- Carries one motor of a quadcopter out from the body. One shape fits all four corners, either way up.
- Datum: motor axis, X outward, Y toward the neighbouring arm on the same side, mm.
- Motor: M3 screws, 16 or 19 mm between opposite holes; its shaft clip needs clearance.
- Root: lies in a 7 mm gap between two plates, M3 screws at (−170.6, −7.4) and (−180.7, 3.8).
- A fixed M3 screw stands at (−194.0, 0.4) or (−191.2, 0.2), depending on the corner. The arm must slide out past it along X.
- The neighbour's root begins at the line (−196.3, 16.5) to (−205.9, 9.3). Opposite arms begin at (−214.0, 3.4) to (−201.0, −11.9).
- A brace bar lies on top, M3 at (−61.4, 12.4) and (−56.4, 5.6).
- A brace strip, 8.5 mm wide, runs inward from the bar's middle between the two arms, level with their tops. Its round end is centred at (−190.3, 20.9), and the arm must slide out past it too.
- Load: 35 N along the motor axis; rise at most 3 mm.
- 4,000 a year.

The bending moment grows toward the root, so the blade does too: about 13 mm wide at the neck and 20.5 mm at the body, 7 mm thick to fill the gap. At the outer root screw, 35 × 170.5/142 mm³ gives 42 MPa.

A 5 mm fork runs in from the root end, so the arm slides past the fixed screw in either position. Four radial slots take both motor patterns, and a 7.5 mm hole clears the shaft clip. The tip runs 26 mm past the axis, as a bumper with a diamond window. One lug on the inner edge makes room for both brace screws. All features go straight through, so the arm works either way up.

It is routed from thick phenolic laminate, with the fibres along its length. At 8 GPa the motor rises at least 12 mm, so the 3 mm limit is missed and the arm serves for fit only. Carbon sheet at 50 GPa would give about 2 mm with the same outline.

The model, in CadQuery:

```python
"""Arm. One piece for all four corners: a tapered blade with a forked root, a brace lug and a pointed motor pad."""

import math
import cadquery as cq

ARM_T = 7
M3_CLEAR = 3.2
EAR = "ear"
MOTOR = (130, 170)
ARM_ANGLE = 53.5
ROOT_POST = (34.5, 28.5)
ROOT_NUT = (19.5, 27)
BAR_OUT = 128
BAR_HOLES = (83.5, 92)
ARM_WIDE, ARM_WIDE_AT, ARM_SKEW = 20.5, -168, 1.3  # the blade leans away from the lug
NECK_W, NECK_AT, NECK_R = 12.5, -17, 18
PAD_LOBE, PAD_LOBE_R = (7.5, 8.5), 3.2
PAD_WAIST, PAD_WAIST_R = 9.4, 10
TIP_AT, TIP_R = 22, 4
SHAFT_HOLE = 7.5
MOTOR_CIRCLES = (16, 21)  # slots take M3 motors with 16 or 19 between opposite holes
TIP_WINDOW = [(9.3, 0, 1.5), (16, -4.9, 1.5), (24.5, 0, 1.5), (16, 4.9, 1.5)]
LUG_R, LUG_FOOT, LUG_BLEND = 4, 6, 1.5
BUTT_GAP = 0.1  # between the roots of front and rear arm
BUTT_FROM, BUTT_TO, FLARE_AT, FLARE_R = 10, 22, -174, 16  # root face and its flare
ROOT_TOE, ROOT_HEEL, ROOT_CORNER_R = (13, 1.1), (19.5, 1.6), 1
FORK_W, FORK_END, FORK_L, FORK_LEAD_IN = 5, (-191, 0.9), 20, 0.8  # passes round the fixed M3 screw
ARM_ON_SIDE = cq.Location((*MOTOR, 0), (0, 0, 1), ARM_ANGLE)


def on_arm(along, out):
    """Turns a place given along the brace bar and outward, from the body's centreline midway between the side's two arms, into the arm's coordinates, from the motor axis."""
    return (ARM_ON_SIDE.inverse * cq.Location((along, out, 0))).toTuple()[0][:2]


def polar(radius, angle):
    return radius * math.cos(math.radians(angle)), radius * math.sin(math.radians(angle))


def outline(nodes):
    """A closed wire round nodes that run anticlockwise: corners (x, y, radius) and round ears (x, y, radius, EAR) about their centres."""
    runs = []
    for a, b in zip(nodes, nodes[1:] + nodes[:1]):
        ear_a, ear_b = (node[2] if EAR in node else 0 for node in (a, b))
        span = cq.Vector(b[:2]) - cq.Vector(a[:2])
        angle = math.degrees(math.atan2(span.y, span.x) + math.asin((ear_a - ear_b) / span.Length))
        way = cq.Vector(polar(1, angle))
        outward = cq.Vector(polar(1, angle - 90))
        runs.append([cq.Vector(a[:2]) + outward * ear_a, cq.Vector(b[:2]) + outward * ear_b, way])
    for node, before, after in zip(nodes, runs[-1:] + runs, runs):
        if EAR not in node:
            setback = node[2] * math.tan(before[2].getAngle(after[2]) / 2)
            before[1] -= before[2] * setback
            after[0] += after[2] * setback
    wire = cq.Workplane("XY").moveTo(runs[0][0].x, runs[0][0].y)
    for (start, end, way), after in zip(runs, runs[1:] + runs[:1]):
        assert (end - start).dot(way) > 0, f"radii too large near {start}"
        wire = wire.lineTo(end.x, end.y).tangentArcPoint(after[0], relative=False)
    return wire.close()


def symmetric(half):
    """The nodes of the +Y half, from tip to root, followed by their mirror image."""
    return half + [(x, -y, *rest) for x, y, *rest in reversed(half) if y]


def edge(x, side=1):
    """Where the blade's inner (1) or outer (-1) edge lies at x."""
    share = (x - NECK_AT) / (ARM_WIDE_AT - NECK_AT)
    return side * (NECK_W + (ARM_WIDE - NECK_W) * share) / 2 - ARM_SKEW * share


def on_edge(out):
    """Where a line along the bar crosses the arm's inner edge."""
    (x, y), (dx, dy) = on_arm(0, out), polar(1, -ARM_ANGLE)
    run = (edge(x) - y) / (dy - edge(dx) + edge(0))
    return x + run * dx, y + run * dy


pad = [(*PAD_LOBE, PAD_LOBE_R, EAR), (0, PAD_WAIST, PAD_WAIST_R), (-PAD_LOBE[0], PAD_LOBE[1], PAD_LOBE_R, EAR), (NECK_AT, NECK_W / 2, NECK_R)]
lug = [(*on_edge(BAR_OUT + LUG_R), LUG_BLEND), (*on_arm(BAR_HOLES[0], BAR_OUT), LUG_R, EAR), (*on_edge(BAR_OUT - LUG_FOOT), LUG_BLEND)]
butt = [(BUTT_GAP / 2, BUTT_TO), (BUTT_GAP / 2, BUTT_FROM), ROOT_TOE, ROOT_HEEL]
post_x, post_y = on_arm(*ROOT_POST)
root = [(FLARE_AT, edge(FLARE_AT), FLARE_R), *((*on_arm(*corner), ROOT_CORNER_R) for corner in butt), (post_x, post_y, post_y - edge(post_x, -1), EAR)]

fork_x, fork_y = FORK_END
fork_mouth = cq.selectors.BoxSelector(
    (fork_x - FORK_L, fork_y - FORK_W, 0), (fork_x - FORK_W, fork_y + FORK_W, ARM_T)
)

arm = (
    outline([(TIP_AT, 0, TIP_R, EAR), *pad, *lug, *root, *symmetric(pad)[len(pad):]])
    .extrude(ARM_T)
    .cut(outline(TIP_WINDOW).extrude(ARM_T))
    .faces(">Z")
    .workplane()
    .hole(SHAFT_HOLE)
    .moveTo(fork_x - FORK_L / 2, fork_y)
    .slot2D(FORK_L + FORK_W, FORK_W)
    .cutThruAll()
    .edges("|Z")
    .edges(fork_mouth)
    .fillet(FORK_LEAD_IN)
    .polarArray(sum(MOTOR_CIRCLES) / 4, 45, 360, 4)
    .slot2D((MOTOR_CIRCLES[1] - MOTOR_CIRCLES[0]) / 2 + M3_CLEAR, M3_CLEAR)
    .cutThruAll()
    .pushPoints([on_arm(*ROOT_POST), on_arm(*ROOT_NUT), *(on_arm(along, BAR_OUT) for along in BAR_HOLES)])
    .hole(M3_CLEAR)
)

result = arm
```
